Fingers reach only the top of a cable plug, while its catch is on the belly. This part carries a straight pull from one to the other. Datum, mm: x from stop toward nose, y from middle, z from belly, negative toward the top.

- Track in the housing: 6.4 wide, floor z −2.45, x −8.2…−0.85; behind it a sill at z −1.7. Stroke 1.6 rearward, ended by the sill.
- Return spring: 2.3 across, 4.3 long, axis z −1.3, rear end x −8.1, against a fixed post 2.2 wide that starts at x −8.9.
- Catch: two cams, radius 0.5, 1.0 wide, at (−8.55, ±1.8), lowest point z −0.7; lift them 1.05.
- Guides: rails above at z −0.65, y ±(2.55…3.05), x −8.9…−3.3; lugs at y ±3.8, x −12.9…−11.7.
- Cable boot: axis z −6, 6.8 across to x −19.3, tapering to 5.8 at −37; then cable 4.4.
- Stay within x −68, z −12, 14 wide.
- Tug 50 N; 400,000 a year.

The tab must flex, slide on metal and pass round a cable, so it is one PA6 moulding. The tool's parting follows its edge, and nothing is undercut.

- The slider is 6 wide and reaches 0.75 below the strap; it meets the sill after 1.6. A window 2.5 wide holds the spring and clears the post. 
- Two 40 degree ramps, 1.15 high, start 0.1 below the cams and so lift them 1.05.
- The strap is 7.4 x 0.9 and runs between the lugs with 0.1 a side.
- It widens to a 13 mm ring with an eye 8.8 wide, which clears the boot. Here it descends to the top side with bends of 12 radius. The ring is 1.3 thick, because the loop is 9.3 off the strap's line and a pull tries to straighten it.
- The finger loop is 12.5 wide, 19.5 long and 1.4 deep; at 50 N its side rims carry 50/(2 x 0.8 x 1.4) = 22 MPa. It reaches x −60.5 and z −11.5.

The part in CadQuery (millimetres):

```python
"""Pull tab. It slides rearward under the latch until its slider meets the shell's sill, and its own spring draws it home."""

from math import atan2, cos, radians, sin, tan
import cadquery as cq

WIDTH = 13.55
REAR_X = -9.0
GAP = 0.05
FIT = 0.1
PLAY = 0.3
DRAFT = 1
CAM_Y = 1.8
CAM_W = 1.0
SPRING_D = 2.3
TAB_T, STRAP_W, STRAP_Z, LOOP_Z = 0.9, 7.4, -1.7, -11.0  # the heights are undersides
BEND_X, BEND_R, SWELL = (-32.0, -19.0), 12.0, 1.0  # the top bends later than the underside, which makes the ring 1.3 thick
RING_X, RING_W, RING_R = (-15.5, -19.0, -28.0, -35.0), 13.0, 4.0
EYE_X, EYE_Y, EYE_R = (-17.5, -20.5, -27.5, -34.0), (2.2, 4.4, 4.4, 1.4), 2.0
LOOP_X, LOOP_W, LOOP_RIM, LOOP_T, GRIP_W, GRIP_RIM = (-60.5, -53.0, -41.0), 12.5, 0.8, 1.4, 6.0, 1.4  # far end, widest place, near end
SLIDER_X = (-6.5, -3.0)
SLIDER_W = 6.0
TRACK_Z = -2.45
RAMP_ANGLE, RAMP_H, RAMP_FOOT_X = 40, 1.15, -8.35
POST_X, RETURN_X, RETURN_L = -8.9, -8.1, 4.3  # the tab's spring and the post behind it


def level(z):
    """The sketch plane at z[0] that faces z[1]."""
    return cq.Plane(origin=(0, 0, z[0]), xDir=(1, 0, 0), normal=(0, 0, z[1] - z[0]))


def block(x, width, z, draft):
    """A drafted pad or pocket from x[0] to x[1] that narrows from z[0] to z[1]."""
    return (
        cq.Workplane(level(z))
        .center(sum(x) / 2, 0)
        .rect(x[1] - x[0], width)
        .extrude(abs(z[1] - z[0]), taper=draft)
    )


def mirrored(half):
    """An outline that is alike on both sides of the plug's middle."""
    return [(x, -y) for x, y in half] + half[::-1]


def tab_course(reach):
    """The tab's underside from the side: over the boot, down round it, and on under the cable."""
    slope = atan2(STRAP_Z - LOOP_Z, BEND_X[1] - BEND_X[0])
    t = BEND_R * tan(slope / 2)  # from each corner to the ends of its bend
    dx, dz = t * cos(slope), t * sin(slope)
    return [
        (SLIDER_X[1] + reach, STRAP_Z),
        (BEND_X[1] + t, STRAP_Z),
        (BEND_X[1] - dx, STRAP_Z - dz),
        (BEND_X[0] + dx, LOOP_Z + dz),
        (BEND_X[0] - t, LOOP_Z),
        (LOOP_X[0] - reach, LOOP_Z),
    ]


def loop(z, height, rim=0, end_rim=0):
    """The finger loop's egg shape, or its opening inside a rim."""
    far, middle, near = LOOP_X
    half_w = LOOP_W / 2 - rim
    return (
        cq.Workplane("XY", origin=(0, 0, z))
        .moveTo(middle, -half_w)
        .ellipseArc(near - middle - rim, half_w, -90, 90)
        .ellipseArc(middle - far - end_rim, half_w, 90, 270)
        .close()
        .extrude(height)
    )


strap_x, top, window_w = REAR_X - PLAY, STRAP_Z + TAB_T, SPRING_D + 2 * FIT

under = tab_course(2 * SWELL)
over = [(x - SWELL, z + TAB_T) for x, z in reversed(under)]
sheet = (
    cq.Workplane("XZ")
    .moveTo(*under[0])
    .lineTo(*under[1])
    .tangentArcPoint(under[2], relative=False)
    .lineTo(*under[3])
    .tangentArcPoint(under[4], relative=False)
    .lineTo(*under[5])
    .lineTo(*over[0])
    .lineTo(*over[1])
    .tangentArcPoint(over[2], relative=False)
    .lineTo(*over[3])
    .tangentArcPoint(over[4], relative=False)
    .lineTo(*over[5])
    .close()
    .extrude(WIDTH, both=True)
)

depth = LOOP_Z - TAB_T
strap = [
    (strap_x, STRAP_W / 2),
    *zip(RING_X, (STRAP_W / 2, RING_W / 2, RING_W / 2, STRAP_W / 2)),
    (LOOP_X[1], STRAP_W / 2),
]
eye = (
    cq.Workplane("XY")
    .polyline(mirrored(list(zip(EYE_X, EYE_Y))))
    .close()
    .extrude(depth)
    .edges("|Z")
    .fillet(EYE_R)
)
slider = (
    cq.Workplane("XY")
    .center((strap_x + SLIDER_X[1]) / 2, 0)
    .rect(SLIDER_X[1] - strap_x, SLIDER_W)
    .extrude(depth)
)
plan = (
    cq.Workplane("XY")
    .polyline(mirrored(strap))
    .close()
    .extrude(depth)
    .edges("|Z")
    .filter(lambda e: RING_X[3] - GAP < e.Center().x < RING_X[0] + GAP)
    .fillet(RING_R)
    .cut(eye)
    .union(loop(0, depth))
    .cut(loop(0, depth, LOOP_RIM, LOOP_RIM))
    .union(slider)
)
tab = sheet.intersect(plan)

# The loop is deeper than the strap, and wider at its end for the finger
loop_top = LOOP_Z + TAB_T
grip = (
    cq.Workplane("XY", origin=(LOOP_X[0], 0, loop_top))
    .rect(LOOP_W, GRIP_W)
    .extrude(-LOOP_T)
    .intersect(loop(loop_top, -LOOP_T))
    .cut(loop(loop_top, -LOOP_T, LOOP_RIM, GRIP_RIM))
)
rim = loop(loop_top, -LOOP_T).cut(loop(loop_top, -LOOP_T, LOOP_RIM, LOOP_RIM))
tab = tab.union(rim.union(grip))

# The slider, with a window for spring and post, and the ramps that lift the latch's cams
tab = (
    tab.union(block(SLIDER_X, SLIDER_W, (STRAP_Z, TRACK_Z), DRAFT))
    .union(block((RETURN_X + RETURN_L, SLIDER_X[1]), window_w, (top, TRACK_Z + SPRING_D), DRAFT))
    .cut(block((POST_X, RETURN_X + RETURN_L), window_w, (top, TRACK_Z), 0))
)
crest = RAMP_FOOT_X + RAMP_H / tan(radians(RAMP_ANGLE))
for y in (-CAM_Y, CAM_Y):
    ramp = (
        cq.Workplane("XZ", origin=(0, y, 0))
        .polyline([
            (RAMP_FOOT_X, top),
            (crest + TAB_T, top),
            (crest + TAB_T - FIT, top + RAMP_H),
            (crest, top + RAMP_H),
        ])
        .close()
        .extrude(CAM_W / 2, both=True)
    )
    tab = tab.union(ramp)

result = tab
```
